- Closes the underside of a small two-wheeled robot's motor housing and keeps dust and fingers off the encoders. 50 a year.
- Datum: the axle line, midway between the wheels.
- The housing above ends in a flat, 5 mm over the axle and 25.4 mm front to back. It has M2 inserts 15 mm to each side, 9.3 mm behind the axle, for M2 x 8 screws from below.
- Two motors lie on the axle, 12 mm front to back and 10 mm high. Between them hang two encoder boards, 12 mm wide, down to 5.5 mm below the axle.
- The motor mounts begin 19.5 mm to each side.
- The floor is 35 mm below the axle; keep 20 mm free.
- The motors may reach 60 °C. The cover carries no load but knocks.

The cover only has to enclose, so its inside follows the motors and its outside is round. PETG stands the motors' 60 °C, and filament printing needs no tooling.

It prints rim down, so the round belly needs no support. The room inside is 13.2 mm wide and leaves the encoder boards 0.6 mm at each side and 1.7 mm below. Its ceiling then slopes in to 9.2 mm, which shortens the bridge.

At 38.2 mm long it leaves 0.4 mm to each motor mount. The lowest point is 11.2 mm below the axle, so 23.8 mm stays free. The middle 22 mm bulges 1.5 mm deeper than the ends.

The screw heads sit in pockets open to the back, with 4.6 mm of plastic under each head, so an M2 x 8 fills its 3 mm insert. A local thickening keeps a 0.9 mm wall between pocket and motor. Both screws are at the back; the front edge only rests against the housing.

The model, in CadQuery:

```python
"""Belly cover."""

import cadquery as cq

PLAY = 0.2
AIR = 0.4
M2_CLEAR = 2.4
M2_SINK = 4.4
MOTOR_W = 12
MOTOR_H = 10
ENCODER_BELOW = 5.5
HOUSING_R, HOUSING_X, SEAT_Z = 12.7, 31.5, MOTOR_H / 2
CLAMP_L = 12
SCREW_Y = 9.3
SCREW_HEAD_Z = 0.4
BELLY_X, BELLY_DROP, BULGE_X, BULGE_DROP, BULGE_EDGE = HOUSING_X - CLAMP_L - AIR, 2, 11, 3.5, 1
BELLY_SCREW_X, BELLY_FLOOR_Y, BELLY_FLOOR_Z = 15, 4.6, -7.2
BAY_Y = 6.6
SIDES = (-1, 1)
BELLY_SCREWS = [(side * BELLY_SCREW_X, SCREW_Y) for side in SIDES]


def belly_section(drop):
    return (
        cq.Workplane("YZ")
        .moveTo(HOUSING_R, SEAT_Z - drop)
        .lineTo(HOUSING_R, SEAT_Z)
        .lineTo(-HOUSING_R, SEAT_Z)
        .lineTo(-HOUSING_R, SEAT_Z - drop)
        .threePointArc((0, SEAT_Z - drop - HOUSING_R), (HOUSING_R, SEAT_Z - drop))
        .close()
    )


# deeper under the encoders
bulge = (
    belly_section(BULGE_DROP)
    .extrude(BULGE_X, both=True)
    .faces("<X or >X")
    .edges("not >Z")
    .fillet(BULGE_EDGE)
)

# room for the motors and encoders
half = [(BAY_Y, SEAT_Z), (BAY_Y, -ENCODER_BELOW - PLAY), (BELLY_FLOOR_Y, BELLY_FLOOR_Z)]
bay = (
    cq.Workplane("YZ")
    .polyline(half + [(-y, z) for y, z in reversed(half)])
    .close()
    .extrude(BELLY_X, both=True)
)

# thicker wall between each screw's pocket and the motor
wall_t = BAY_Y - MOTOR_W / 2 - PLAY
walls = (
    cq.Workplane("XY", origin=(0, 0, BELLY_FLOOR_Z))
    .pushPoints([(x, BAY_Y - wall_t / 2) for x, _ in BELLY_SCREWS])
    .rect(M2_SINK, wall_t)
    .extrude(SEAT_Z - BELLY_FLOOR_Z)
)

below = cq.Workplane("XY", origin=(0, 0, -HOUSING_R))
holes = below.pushPoints(BELLY_SCREWS).circle(M2_CLEAR / 2).extrude(2 * HOUSING_R)
pockets = (
    below.pushPoints(BELLY_SCREWS)
    .circle(M2_SINK / 2)
    .extrude(SCREW_HEAD_Z + HOUSING_R)
)
# open to the back
slots = (
    below.pushPoints([(x, y + HOUSING_R / 2) for x, y in BELLY_SCREWS])
    .rect(M2_SINK, HOUSING_R)
    .extrude(SCREW_HEAD_Z + HOUSING_R)
)

cover = (
    belly_section(BELLY_DROP)
    .extrude(BELLY_X, both=True)
    .union(bulge)
    .cut(bay)
    .union(walls)
    .cut(holes)
    .cut(pockets.union(slots))
)

result = cover
```
